A robot vacuum cleaner of 450 g pulls itself over hard floors on two small wheels and steers by letting them slip at a wall and swing round, so their tyres need a steady grip, a friction of about 0.6, and must leave no marks. From the wheel's middle, the plastic hub inside is 4.5 mm wide, 13 mm across at the centre and 12.4 at its two edges; on the hub the tyre should measure 17 to 17.5 mm across, and it bears 1.1 N. It goes on by hand or on a cone, without glue, 200,000 times a year.

Grip without glue means that the tyre has to hold itself. I mould it in TPE with a bore that follows the hub's crown but is 0.6 mm smaller: 12.4 mm in the middle and 11.8 at the edges. Stretched by about 5 %, it clamps the hub, and the crown keeps it from creeping sideways.

TPE is injection moulded in a short cycle, without the curing that rubber needs, and it is soft enough to strip off the core in spite of the hollow bore.

The tread is 17 mm across as moulded and grows to about 17.4 when stretched. It is rounded, with the edges 0.8 mm lower in radius, so the tyre touches the floor near its middle. The scrub then acts at a known distance from the steering axis, and no sharp edge catches in a floor joint. The friction on real floors, clean and dusty, is to be tested.

CAD program (CadQuery, mm):

```python
"""Tyre."""

import cadquery as cq

SOFT_PRESS = 0.3  # how far a rubber face is squeezed or stretched in its seat
WHEEL_D = 17
WHEEL_W = 4.5
WHEEL_HUB_D, HUB_CROWN = 13, 0.3

r, w, seat = WHEEL_D / 2, WHEEL_W / 2, WHEEL_HUB_D / 2 - SOFT_PRESS  # it is stretched over the hub's crown
tyre = (
    cq.Workplane("XZ")
    .moveTo(r - 0.8, w)
    .lineTo(seat - HUB_CROWN, w)
    .lineTo(seat, 0)
    .lineTo(seat - HUB_CROWN, -w)
    .lineTo(r - 0.8, -w)
    .threePointArc((r, 0), (r - 0.8, w))
    .close()
    .revolve(360, (0, 0, 0), (0, 1, 0))
)

result = tyre
```
